When a floor robot of 3.2 kg runs into a chair leg at 0.3 m/s, this part makes the first contact and must leave no mark. It is carried on the front of a half-round bumper whose face has a radius of 160 mm at 25 mm above the floor and leans in by 0.6°. The free strip of that face runs from 25 to 37 mm above the floor, where a window begins. The bumper itself yields 3 mm behind it. The whole robot may be no more than 360 mm across. It works indoors, on dusty and damp floors; 50,000 a year.

Each hit brings ½ × 3.2 × 0.3² = 0.14 J, so I want something soft that stands clear of the hard bumper. Nitrile rubber does that and bears damp and floor cleaner; whether it marks pale furniture has to be tested. The pad is 6.7 mm high, from 26.3 to 33 mm above the floor, which leaves 4 mm below the window. It stands 3.5 mm proud. I press it as an arc to the bumper's own radius, because a straight strip bent round would pull at its glued ends. At full thickness it covers 158° and ends 11° short of each side. There its outer edge lies 163.5 × cos 11° = 160.5 mm from the centre line, so it makes the robot only 321 mm wide. The long outer edges, above and below, are bevelled by about half a millimetre, so they do not catch and peel. A square end would be a step 3.5 mm high, which catches on a chair leg when the robot turns beside it. So each end runs on for 10 mm towards the side, to 7.4° from it, and slopes down to a thickness of 0.5 mm over that length; the bevels shrink with it. A slope cut into the 158° instead would end the full thickness at 14.6°, only 163.5 × cos 14.6° = 158.2 mm from the centre line, and the hard bumper, which reaches almost 160 mm at its sides, would touch the leg first. Its back follows the bumper's lean for an even glue line.

CAD program (FreeCAD, mm):

```python
"""Bumper pad."""

import math
import FreeCAD as App
import Part
from FreeCAD import Vector

SEAM = 25
STEEP = 0.6
BUMPER_R = 160
PAD_Z, PAD_ANGLE, PAD_T = (26.3, 33), 11, 3.5
PAD_RUN, PAD_TIP_T = 10, 0.5  # each end runs on and slopes down, so that no step catches on a chair leg


def poly(*points):
    return Part.Face(Part.makePolygon([*points, points[0]]))


def lean(height, angle=STEEP):
    return abs(height) * math.tan(math.radians(angle))


def bumper_r(z):
    return BUMPER_R - lean(z - SEAM)


def section(t, angle):
    """The pad's section where it is t thick; the bevels shrink with it. Its back is sunk into the bumper, whose face is cut out last."""
    (z0, z1), r, k = PAD_Z, BUMPER_R + t, t / PAD_T
    profile = [(BUMPER_R - 1, z0), (r - 0.5 * k, z0), (r, z0 + 0.6), (r - 0.1 * k, z1 - 0.6), (r - 0.6 * k, z1), (BUMPER_R - 1, z1)]
    a = math.radians(angle)
    return [Vector(x * math.cos(a), x * math.sin(a), z) for x, z in profile]


def sloping_end(root, tip):
    """A solid between two sections: flat below, above and at the back, with ruled faces outside."""
    a, b = section(PAD_T, root), section(PAD_TIP_T, tip)
    faces = [poly(*a), poly(*b)]
    for i in range(6):
        j = (i + 1) % 6
        if i in (1, 2, 3):  # the outer face and its bevels twist
            faces.append(Part.makeRuledSurface(Part.makeLine(a[i], a[j]), Part.makeLine(b[i], b[j])))
        else:
            faces.append(poly(a[i], a[j], b[j], b[i]))
    shell = Part.makeShell(faces)
    shell.sewShape()
    return Part.Solid(shell)


z0, z1 = PAD_Z
pad = poly(*section(PAD_T, PAD_ANGLE)).revolve(Vector(0, 0, 0), Vector(0, 0, 1), 180 - 2 * PAD_ANGLE)
tip_angle = PAD_ANGLE - math.degrees(PAD_RUN / BUMPER_R)
ends = [sloping_end(root, tip) for root, tip in ((PAD_ANGLE, tip_angle), (180 - PAD_ANGLE, 180 - tip_angle))]  # the sloping ends
pad = pad.multiFuse(ends).removeSplitter()
pad = pad.cut(Part.makeCone(bumper_r(z0 - 1), bumper_r(z1 + 1), z1 - z0 + 2, Vector(0, 0, z0 - 1)))  # the bumper's face

result = pad
Part.show(result)
```
